The aft sides of a model submersible's flooded deck need closing, from the side panels' end at x 541 to the round stern at x 756. x runs from the nose, z from the keel.

- Deck rim: lower edge at z 145, half width 59 at x 541 and 36 at x 660. A rubbing strip covers this seam from outside, from z 139.5 to 147.5 and as far as x 660.
- Deck frame: z 140.5 to 146.5, its edge 1.8 inside the rim, ending at x 660.
- Stern plane: a 4 mm plate, underside at z 141, aft of x 660.
- Tail fairing, to be straddled: half width at z 100 about 56 at x 541, 42 at 610 and 19 at 703, where it ends. Its open top at z 120 should be hidden from the side.
- The steered nozzle sweeps up to z 109 between x 715 and 747.
- A foam float 15 thick, lifting with 1.4 N, hangs between the walls below the frame.

Water must drain out. Handling knocks are the main load. Five a year.

This is a long, thin, doubly tapered wall, so at five a year I print it. PETG warps less than ASA in such a shape, and paint shields it from the sun.

The wall is 1.8 thick. Inside, a ledge 5 wide and 3.5 deep carries the frame and gives a bonding face. At x 660, where the frame ends, a 12 mm tie crosses between the walls and keeps them at their distance; the float is bonded beneath it.

The lower edge starts at z 100 and rises to 110 at x 704, which hides the tail's opening. From there it climbs to 125 at the stern, about 10 mm clear of the raised nozzle. A 1.8 floor closes the overhang and slopes down forward, so water runs off it; a 5 mm cross hole opens the sides as well.

The top is cut to z 141 aft of x 660, to seat the stern plane. It is printed upside down, standing on the upper edge ahead of x 660, with supports under the ledge, the tie and the floor, and under the lower part behind it.

The model, in FreeCAD:

```python
"""Skirt."""

import FreeCAD as App
import Part
from FreeCAD import Vector
from math import asin, cos, radians, sin, tan

HULL_D = 140
PARALLEL_END, STERN_X, HALF_BEAM = 362, 756, 72
WAIST_ARC, QUARTER_ARC = (1290, 8), (600, 3.5)
SEAM_Z = 145
SHELL = 1.8  # wall of the printed shells
FRAME_Z = 140.5
STRIP_Z = 139.5
STRIP_END = 660
SKIRT_ARC, SKIRT_END, SKIRT_LOW = (400, 7), 750, 96  # its lower waterline
SKIRT_EDGE = ((540, 100), (704, 110), (757, 125))
STERN_DRAIN = (738, 129, 5)
SKIRT_LEDGE, SKIRT_TIE = (5, 3.5), 12  # the ledge under the frame, and the tie between its walls
PLANE_T = 4
STARBOARD = Vector(0, 1, 0)
FAR = 1000  # beyond the boat

SKIRT_X = PARALLEL_END + WAIST_ARC[0] * sin(radians(WAIST_ARC[1]))


def block(xs, ys, zs):
    """A box between two values along each axis."""
    size = [abs(b - a) for a, b in (xs, ys, zs)]
    return Part.makeBox(*size, Vector(min(xs), min(ys), min(zs)))


def side_view(points):
    """A solid across the hull from its (x, z) corners."""
    corners = [Vector(x, -HULL_D, z) for x, z in points]
    outline = Part.makePolygon(corners + corners[:1])
    return Part.Face(outline).extrude(Vector(0, 2 * HULL_D, 0))


def waterline(inset=0, z=0, quarter=QUARTER_ARC, stern=STERN_X):
    """The deck's plan aft of SKIRT_X, drawn that much inside its rim."""
    radius, angle = quarter
    turned = radians(WAIST_ARC[1])
    run = turned + radians(angle)
    centre_x = SKIRT_X - radius * sin(turned)
    centre_y = HALF_BEAM - WAIST_ARC[0] * (1 - cos(turned)) - radius * cos(turned)
    first = asin((SKIRT_X - centre_x) / (radius - inset))

    def on_quarter(a):
        return Vector(centre_x + (radius - inset) * sin(a), centre_y + (radius - inset) * cos(a), z)

    def port(p):
        return Vector(p.x, -p.y, p.z)

    start, middle, end = [on_quarter(a) for a in (first, (first + run) / 2, run)]
    tip = (end.y - (stern - inset - end.x) * tan(run)) / (cos(run) - (1 - sin(run)) * tan(run))
    turn = Vector(stern - inset - tip * (1 - sin(run)), tip * cos(run), z)
    curves = [
        Part.Arc(start, middle, end),
        Part.LineSegment(end, turn),
        Part.Arc(turn, Vector(stern - inset, 0, z), port(turn)),
        Part.LineSegment(port(turn), port(end)),
        Part.Arc(port(end), port(middle), port(start)),
        Part.LineSegment(port(start), start),
    ]
    return Part.Wire([c.toShape() for c in curves])


def skirt_body(wall=0):
    low = waterline(wall, SKIRT_LOW, SKIRT_ARC, SKIRT_END)
    high = waterline(wall, STRIP_Z)
    body = Part.makeLoft([low, high], True, True)
    rim = Part.Face(high).extrude(Vector(0, 0, SEAM_Z - STRIP_Z))
    body = body.fuse(rim).removeSplitter()
    if wall:  # the floor under the overhang
        (x0, z0), (x1, z1) = SKIRT_EDGE[1:]
        body = body.cut(side_view([(x0, 0), (x0, z0 + wall), (x1, z1 + wall), (x1, 0)]))
    return body


ledge_z = (FRAME_Z - SKIRT_LEDGE[1], FRAME_Z)
opening = Part.Face(waterline(SHELL + SKIRT_LEDGE[0], ledge_z[0])).extrude(Vector(0, 0, SKIRT_LEDGE[1]))
ledge = block((SKIRT_X, STRIP_END), (-HULL_D, HULL_D), ledge_z).cut(opening)
tie = block((STRIP_END, STRIP_END + SKIRT_TIE), (-HULL_D, HULL_D), ledge_z)
cavity = skirt_body(SHELL).cut(ledge.fuse(tie).removeSplitter())

skirt = skirt_body().cut(cavity)
skirt = skirt.cut(side_view([*SKIRT_EDGE, (SKIRT_EDGE[-1][0], 0), (SKIRT_EDGE[0][0], 0)]))
skirt = skirt.cut(block((STRIP_END, FAR), (-FAR, FAR), (SEAM_Z - PLANE_T, FAR)))
drain = Part.makeCylinder(STERN_DRAIN[2] / 2, 2 * HULL_D, Vector(STERN_DRAIN[0], -HULL_D, STERN_DRAIN[1]), STARBOARD)
skirt = skirt.cut(drain)

result = skirt.removeSplitter()
Part.show(result)
```
